Distances are along the shoulder axis from the link's mid-plane.
- Supports the far side of a robot's swinging link, and lets the cable harness in along the axis.
- Fixed side: an aluminium ear with a Ø92 bore from 74 to 84 mm. At 84 mm is the floor of a Ø122 recess, with six M3 threads on Ø99. The part goes in from outside.
- Moving side: a ball bearing, 70 × 90 × 10, from 60 to 70 mm in the link. The link swings 235°.
- Radial load up to 4.5 kN. The drive on the other side places the link along the axis.
- A grommet for a Ø56 hole in a 3 mm wall protects the harness.
- A Ø4 setting pin must pass between two screws, on Ø99.
- The harness coils beyond 95 mm.
- Sixty a year.

The bearing must run true to the ear's bore, so both diameters belong on one piece. It is turned from C45 and its journal is ground true to the pilot.

The pilot, 0.04 mm under Ø92, fills the bore and carries the radial load. The six M3 screws hold the part in and keep its flange flat, as the load acts 14.25 mm inward of the pilot's middle and tips the part with 4,500 N × 14.25 mm = 64 Nm. Tightened to 1.2 Nm, they press with about 2 kN each; to tip the flange over its edge would take 12 kN × 55 mm = 660 Nm. The Ø70 journal starts at 60 mm, level with the bearing's inner end, and is 0.025 mm small. The bearing slides on with retaining compound and can settle where the drive puts the link.

The inside is bored to Ø60, which leaves a 5 mm wall. The load acts 9.5 mm from the pilot: 4,500 × 9.5 / 15,500 mm³ = 3 MPa. So the harness gets the room. At the outer end a 3 mm lip with a Ø56 eye holds the grommet.

The flange is Ø110 and 5 mm thick. It ends at 89 mm, and 3 mm screw heads still clear the harness. A Ø4.5 hole passes the setting pin. The steel is blackened.

The part in CadQuery (millimetres):

```python
"""Shoulder trunnion."""

import cadquery as cq

SLIP, LEAD = 0.04, 0.5  # off the shaft: pilots; lead-in chamfer
JOURNAL_PLAY = 0.025  # the trunnions slide into their bearings on retaining compound
CLEAR = {3: 3.4, 4: 4.5}
MASTER_PIN = 4
BIG_BEARING = (70, 90, 10)  # 61814
BIG_BORE = 92  # the bore of the ear that takes the trunnion
SCREWS_PCD, SCREWS_COUNT, SCREWS_M = 99, 6, 3
EAR_FLOOR = 84
BARREL_HALF = 72
BARREL_LIP = 2
GROMMET_D = 56
FLANGE_D, FLANGE_THICK = 110, 5

# A hollow journal that goes in through a far ear; z points outward from the link's middle.
tip = BARREL_HALF - BARREL_LIP - BIG_BEARING[2]
shoulder = BARREL_HALF + 2.5
top = EAR_FLOOR + FLANGE_THICK
r = BIG_BEARING[0] / 2

journal = (
    cq.Workplane("XY", origin=(0, 0, tip))
    .circle(r - JOURNAL_PLAY / 2)
    .extrude(shoulder - tip)
    .faces("<Z").edges().chamfer(LEAD)
)
spigot = (
    cq.Workplane("XY", origin=(0, 0, shoulder))
    .circle((BIG_BORE - SLIP) / 2)
    .extrude(EAR_FLOOR - shoulder)
    .faces("<Z").edges().chamfer(LEAD)
)
flange = (
    cq.Workplane("XY", origin=(0, 0, EAR_FLOOR))
    .circle(FLANGE_D / 2)
    .extrude(FLANGE_THICK)
    .edges("%CIRCLE").chamfer(LEAD)
)
bore = cq.Workplane("XY", origin=(0, 0, tip)).circle(r - 5).extrude(top - 3 - tip)
eye = cq.Workplane("XY", origin=(0, 0, tip)).circle(GROMMET_D / 2).extrude(top - tip)

body = (
    journal.union(spigot).union(flange)
    .cut(bore)
    .cut(eye)
)
body = body.faces("<Z").edges(cq.selectors.RadiusNthSelector(0)).chamfer(1)
body = body.faces(">Z").edges(cq.selectors.RadiusNthSelector(0)).chamfer(LEAD)

outer = cq.Workplane("XY", origin=(0, 0, top))

# flange screws
body = (
    body.copyWorkplane(outer)
    .polarArray(SCREWS_PCD / 2, 180 / SCREWS_COUNT, 360, SCREWS_COUNT)
    .hole(CLEAR[SCREWS_M], FLANGE_THICK)
)

# mastering hole, between two of the screws
result = (
    body.copyWorkplane(outer)
    .pushPoints([(SCREWS_PCD / 2, 0)])
    .hole(CLEAR[MASTER_PIN], FLANGE_THICK)
)
```
